Two hand-moved sashes close a window in a clean-air chamber and must slide past each other. A track is needed along the sill and another, inverted, along the head, 80 a year in all. The opening is 860 mm wide between posts and 690 mm high between tubes 50 mm wide, to which the tracks are fixed with acrylic foam tape. Each sash weighs about 2 kg, is 683 mm high and has an edge 4.76 mm thick. Its pane lies on one face only, 28 mm in from the edge, and faces away from the other sash. No grease is allowed, and the sashes must not lift out.

The section is the same along its whole length, so I extrude it in 6063-T6 and saw it to 852 mm, which drops between the posts with 4 mm free at each end. One section serves sill and head.

It is 28 × 16 mm, well within the 50 mm tube, with two grooves 14 mm apart. That leaves 9.2 mm between the sashes as they pass. Each groove is 5.26 mm wide, which gives the edge 0.5 mm of play.

The floor is 2 mm thick, and 0.5 mm of tape lies under each track. Tape, floors and sash add up to 688 mm in a 690 mm opening, so a sash can rise only 2 mm, and at least 12 mm of it stays in each groove. It can't be lifted out. Nor can the head track be put on over sashes that already stand in the opening, as only 4.5 mm is left above them. So the sashes are stood in the sill track outside the chamber, the head track is set on top, and the whole set is pushed in between the tubes.

A 3 mm floor would leave no room for the tape: floors and sash alone would add up to 689 mm, the tape would take up the last 1 mm, and the sashes would bind.

Clear anodising gives a dry sliding face that wears slowly without grease.

The model, in build123d:

```python
"""Window track."""

from build123d import *

SEAM = 0.5
BAY_OPEN = 860
TRACK_W, TRACK_H, TRACK_FLOOR, TRACK_PITCH = 28, 16, 2, 14  # the floor leaves room for 0.5 of tape under each track
SASH_T = 4.76
LOW = (Align.CENTER, Align.CENTER, Align.MIN)
CUT = Mode.SUBTRACT


def span(size, middle=0):
    return middle - size / 2, middle + size / 2


def track_section():
    with BuildSketch(Plane.YZ) as section:
        Rectangle(TRACK_W, TRACK_H, align=LOW[1:])
        with Locations(*[(y, TRACK_FLOOR) for y in span(TRACK_PITCH)]):
            Rectangle(SASH_T + SEAM, TRACK_H, align=LOW[1:], mode=CUT)
    return section.sketch


with BuildPart() as track:
    extrude(track_section(), BAY_OPEN / 2 - 4, both=True)

result = track.part
```
